Two strips, one 128 mm above the axis of a rotating tool disc and one 128 mm below it, keep the disc from moving forward. Each fills the 6.1 mm between a fixed steel plate and the disc's flat front face but for 0.1 mm of play, and may bear on that face only between 113 and 155 mm from the axis; grease comes out of the plate 42 mm to the left of the strip's middle. Heavy pots push the disc forward with up to 7.66 × 218 N = 1.7 kN, about 202 mm below the axis; as the disc also leans on pads behind it, 125 mm above the axis, the lower strip takes 1.7 × 327 / 253 = 2.2 kN while the face slides by at about 0.1 m/s, in coolant mist; we need 800 a year.

This is a slow, greased sliding face that should wear in place of the disc. I mill it from acetal, which slides well on metal and doesn't swell much in coolant.

The strip is 6 mm thick, which leaves the 0.1 mm of play. At 100 × 24 mm it reaches from 116 to 148 mm from the disc's axis, so it stays on the flat face. Less its holes, it bears on about 1,950 mm². The worst load gives 2,200 N / 1,950 mm² = 1.1 MPa, which is light for greased acetal at 0.1 m/s.

Two countersunk M6 screws, 54 mm apart, hold it to the plate. Their seats are 16.4 mm wide at the face, so the heads lie 1.5 mm deep and stay clear of the disc as the strip wears. A 3 mm hole, 42 mm from the middle, lets the grease through to the sliding face. The corners have a radius of 4 mm.

The part in CadQuery (millimetres):

```python
"""Wear strip. The origin is the middle of the side that lies on the plate; seen from the front, x runs to the right and y down, and z runs back toward the disc."""

import cadquery as cq

WEAR_T = 6
WEAR_DEPTH = 1.5
WEAR_SINK = 13.44 + 2 * WEAR_DEPTH  # an ISO 10642 M6 head lies that deep under the face
STRIP_L = 100
STRIP_W = 24
STRIP_SCREW_X = 27
STRIP_GREASE_X = -42
GREASE_WAY = 3

STRIP_HOLES = [(hand * STRIP_SCREW_X, 0) for hand in (-1, 1)]
STRIP_GREASE_HOLE = (STRIP_GREASE_X, 0)

strip = (
    cq.Workplane("XY")
    .box(STRIP_L, STRIP_W, WEAR_T, centered=(True, True, False))
    .edges("|Z")
    .fillet(4)
    .faces(">Z")
    .workplane(origin=(0, 0, 0))
    .pushPoints(STRIP_HOLES)
    .cskHole(6.6, WEAR_SINK, 90)
    .faces(">Z")
    .workplane(origin=(0, 0, 0))
    .pushPoints([STRIP_GREASE_HOLE])
    .hole(GREASE_WAY)
)

result = strip
```
